A robot's cables pass through the middle of its first joint. Around them a gear spins at up to 700 rpm in grease. This part stands still between the two.

Heights are on the joint's axis, from the robot's mounting face.
- It is held in a fixed floor: a 50 mm bore from 80 to 90.4 mm, a 55.2 mm groove up to 92 mm for an O-ring 50 × 2, then a 65 mm recess up to 95 mm, where the reducer's flat face clamps it. The recess's top 1.6 mm is widened to 71.2 mm for an O-ring 66 × 2, which seals the reducer to the floor.
- A 50 mm lip seal in the turning housing runs on it from 247 to 255 mm, through ±170°.
- The gear's bore is 54 mm.
- The cable bundle is up to 38 mm across; it twists, and touches the wall at times.
- No grease may reach the cables.
- 80 a year.

Between a 38 mm bundle and a 54 mm gear bore there are 8 mm on each side. The seal fixes the outside at 50 mm, which leaves 2 mm to the gear. A 44 mm bore leaves 3 mm of wall and 3 mm round the cables.

The tube is turned from S235 tube in two chuckings. The seal moves slowly, 25 mm × 3.3 rad/s = 83 mm/s at 190°/s, so a fine-turned surface serves without hardening. It is oiled, not painted.

A collar of 64 × 3 mm fills the recess. The reducer's face presses it onto the O-ring, so clamping and sealing need no screws. Below it the tube fits the 50 mm bore with 0.04 mm of play, which centres it. Over 10 mm of bore that play alone would let it lean 0.6 mm at the seal; the collar, flat against the reducer's face, keeps it upright.

It runs from 80 to 260 mm, 5 mm past the seal. Those last 5 mm are tapered to 46.5 mm for the seal's lip. The tube comes from the gear's side, against the lip, and a 50 mm seal then needs an end that small; a 2 mm taper to 48.6 mm would be 2.1 mm too wide, and could catch the lip and let grease through to the cables. The taper leaves 1.25 mm of wall at the end. For the cables, the bore's lower end is chamfered 1 mm; at the upper end that would leave an edge of 0.25 mm, so the rim is rounded there by 0.6 mm, inside and out.

CAD program (CadQuery, mm):

```python
"""Cable tube. Keeps the harness off the centre gear; the reducer presses its collar onto an O-ring."""

import cadquery as cq

SLIP = 0.04
LEAD_IN = 0.5
DECK_UNDER = 80
DECK_Z = 95
TUBE_D, TUBE_BORE, TUBE_COLLAR, TUBE_TOP = 50, 44, (64, 3), 260
TUBE_LEAD, TUBE_RIM = (46.5, 5), 0.6  # the end goes in against the seal's lip: its diameter and the taper's length; the rim's rounding


def tube_outline():
    r, bore, collar = (TUBE_D - SLIP) / 2, TUBE_BORE / 2, TUBE_COLLAR[0] / 2
    return [(bore + 1, DECK_UNDER), (r - LEAD_IN, DECK_UNDER), (r, DECK_UNDER + LEAD_IN), (r, DECK_Z - TUBE_COLLAR[1]), (collar, DECK_Z - TUBE_COLLAR[1]), (collar, DECK_Z),
            (r, DECK_Z), (r, TUBE_TOP - TUBE_LEAD[1]), (TUBE_LEAD[0] / 2, TUBE_TOP), (bore, TUBE_TOP), (bore, DECK_UNDER + 1)]


points = tube_outline()
section = cq.Sketch().polygon(points + points[:1]).vertices(">Y").fillet(TUBE_RIM).reset()
tube = cq.Workplane("XZ").placeSketch(section).revolve(360, (0, 0, 0), (0, 1, 0))

result = tube
```
